The control box of a car charging cable shows its state as a broken ring of light on its face. This part brings the light of three lamps from the circuit board to the surface. Datum: z = 0 is the underside of the 0.5 mm face film, up is outward, and the centre is the ring's axis.
- Film openings: three arcs between radii 5.25 and 8.55 mm, corners 0.75 mm, parted by 3.1 mm webs at 0, 120 and 240°.
- Cover under the film: a recess 21 mm across and 1.2 mm deep, then a 17.4 mm through hole.
- Board top at z = -8.9. Lamps at radius 6.9 mm, at 60, 180 and 300°. Keep the lowest 2 mm above the board free.
- The arcs should glow evenly, without bright points, and lie flush with the film.
- Outdoor use, -25 to +40 °C.
- 20,000 a year.

The light has to cross about 6 mm of air and then spread over an arc. I mould one piece in milky polycarbonate, which carries the light and also scatters it.

Three curved walls reach down over the lamps, each as long as its arc. They are 2 mm thick at the tip and 2.1 mm at the root for draft, and end 2.5 mm above the board. They join a 20.8 mm disc, 1.2 mm thick, which fills the recess and rests on a 1.8 mm wide ledge round the cover's hole. The film covers its edge, so the gate can sit there unseen and the disc can simply be bonded in.

On top, three arcs rise 0.5 mm, flush with the film, with 0.15 mm of play all round and 0.6 mm corners. The disc links the arcs, so a little light strays into a dark neighbour. I accept that in exchange for one piece that keeps all three arcs in register.

A round pipe over each lamp would be simpler, but the arcs wouldn't glow evenly. It would feed a 2.1 mm spot only 1.7 mm below the surface, in the middle of an arc 11 mm long, so the middle would show as a bright point and the ends would stay dim. In a wall that follows the arc from end to end, the light has 6.9 mm of height in which to spread along the arc; a lit sample must still show that it is even enough.

CAD program (build123d, mm):

```python
"""Light ring."""

import math
from build123d import *

DRAFT = 0.7  # of the light walls, in degrees
PANEL_T = 0.5
PANEL_Z = 59.5
LENS_T = 1.2
RING_IN = 5.4
RING_OUT = 8.4
RING_GAP = 3.4
LAMP_R = 6.9
LAMP_ANGLES = (60, 180, 300)
BOARD_T = 1.6
CONTROL_Z = 49
CONTROL_TOP = CONTROL_Z + BOARD_T


def lean(height, angle=DRAFT):
    return abs(height) * math.tan(math.radians(angle))


def turned(*points):
    """A solid of revolution about z, from (diameter, z) points."""
    with BuildPart() as part:
        with BuildSketch(Plane.XZ):
            Polygon(*[(d / 2, z) for d, z in points], align=None)
        revolve(axis=Axis.Z)
    return part.part


def light_walls(t, tip, root):
    """Drafted walls that follow the arcs: t thick at z = tip, thicker at z = root."""
    grow = 2 * lean(root - tip)
    with BuildPart() as walls:
        add(turned((2 * LAMP_R - t, tip), (2 * LAMP_R + t, tip), (2 * LAMP_R + t + grow, root), (2 * LAMP_R - t - grow, root)))
        with BuildSketch(Plane.XY.offset(tip)):  # gaps, as wide at the root as those between the arcs
            with PolarLocations(LAMP_R, 3, start_angle=LAMP_ANGLES[0] + 60):
                Rectangle(3 * t, RING_GAP + grow)
        extrude(amount=root - tip, taper=DRAFT, mode=Mode.SUBTRACT)
    return walls.part


def ring_segments(grow=0):
    with BuildSketch() as segments:
        Circle(RING_OUT + grow)
        Circle(RING_IN - grow, mode=Mode.SUBTRACT)
        with PolarLocations(RING_OUT, 3, start_angle=LAMP_ANGLES[0] + 60):
            Rectangle(2 * RING_OUT, RING_GAP - 2 * grow, mode=Mode.SUBTRACT)
        fillet(segments.vertices(), 0.6 + grow)
    return segments.sketch


with BuildPart() as ring:
    with BuildSketch():
        Circle(RING_OUT + 2)
    extrude(amount=-LENS_T)
    extrude(ring_segments(), PANEL_T)
    add(light_walls(2, CONTROL_TOP + 2.5 - PANEL_Z, -LENS_T))  # down to the lamps

result = ring.part
```
